Take the front face of a 30 x 55 x 13 mm sealed ball bearing as datum: this part holds the bearing's outer race, stops it at that face, and is bonded on its outside into a rubber diaphragm that hangs the middle of a car's propeller shaft from the floor. The outer race is 47 mm inside and the inner race, 38 mm outside, turns at up to 6,000 rpm; so do two 53 mm shields, one with its rim 3.6 to 4.6 mm ahead of the datum and the other 16.6 to 17.6 mm behind it. The rubber reaches out to a fixed ring with a 90 mm window and needs at least 8 mm of free radial movement there, the load is about 60 N plus vibration in road spray, and the yearly need is 50,000.

A drawn cup in 1.5 mm DC01 steel does the whole job: its wall grips the race, its floor stops it, and its outside takes the rubber.

The bore is 54.96 mm, 0.04 mm tight on the 55 mm race. Drawing alone will not hold that, so the seat is ground. The floor is pierced to 49 mm. It covers 3 mm of the outer race's radius and stays well clear of the turning inner race. Its outer face lies 1.5 mm ahead of the datum, which leaves 2.1 mm to the front shield.

The rear end is open so that the bearing can be pressed in. It flares into a 71 mm lip, which gives the rubber an end face to bond to as well as the wall. Inside the 90 mm window the lip leaves 9.5 mm all round, against the 8 mm needed.

CAD program (CadQuery, mm):

```python
"""Bearing carrier. z runs along the shaft to the front; the datum, the bearing's front face, is at z = 25."""

import cadquery as cq

SUPPORT_X = 36
BEARING_X = 48
BEARING_D = 55
BEARING_W = 13
CARRIER_T = 1.5
CARRIER_BEND = 3
CARRIER_LIP_D = 71
CARRIER_LIP_Z = 7
CARRIER_HOLE, CARRIER_CORNER, CARRIER_GRIP = 49, 1, 0.04
CARRIER_FLOOR = BEARING_X + BEARING_W - SUPPORT_X

bore, floor, t = (BEARING_D - CARRIER_GRIP) / 2, CARRIER_FLOOR, CARRIER_T
bend = CARRIER_BEND + t

carrier = (
    cq.Workplane("XZ")
    # inside
    .moveTo(CARRIER_LIP_D / 2, CARRIER_LIP_Z)
    .lineTo(bore + bend, CARRIER_LIP_Z)
    .tangentArcPoint((bore, CARRIER_LIP_Z + bend), relative=False)
    .lineTo(bore, floor - CARRIER_CORNER)
    .tangentArcPoint((bore - CARRIER_CORNER, floor), relative=False)
    .lineTo(CARRIER_HOLE / 2, floor)
    # outside
    .lineTo(CARRIER_HOLE / 2, floor + t)
    .lineTo(bore - CARRIER_CORNER, floor + t)
    .tangentArcPoint((bore + t, floor - CARRIER_CORNER), relative=False)
    .lineTo(bore + t, CARRIER_LIP_Z + bend)
    .tangentArcPoint((bore + bend, CARRIER_LIP_Z + t), relative=False)
    .lineTo(CARRIER_LIP_D / 2, CARRIER_LIP_Z + t)
    .close()
    .revolve(360, (0, 0, 0), (0, 1, 0))
)

result = carrier
```
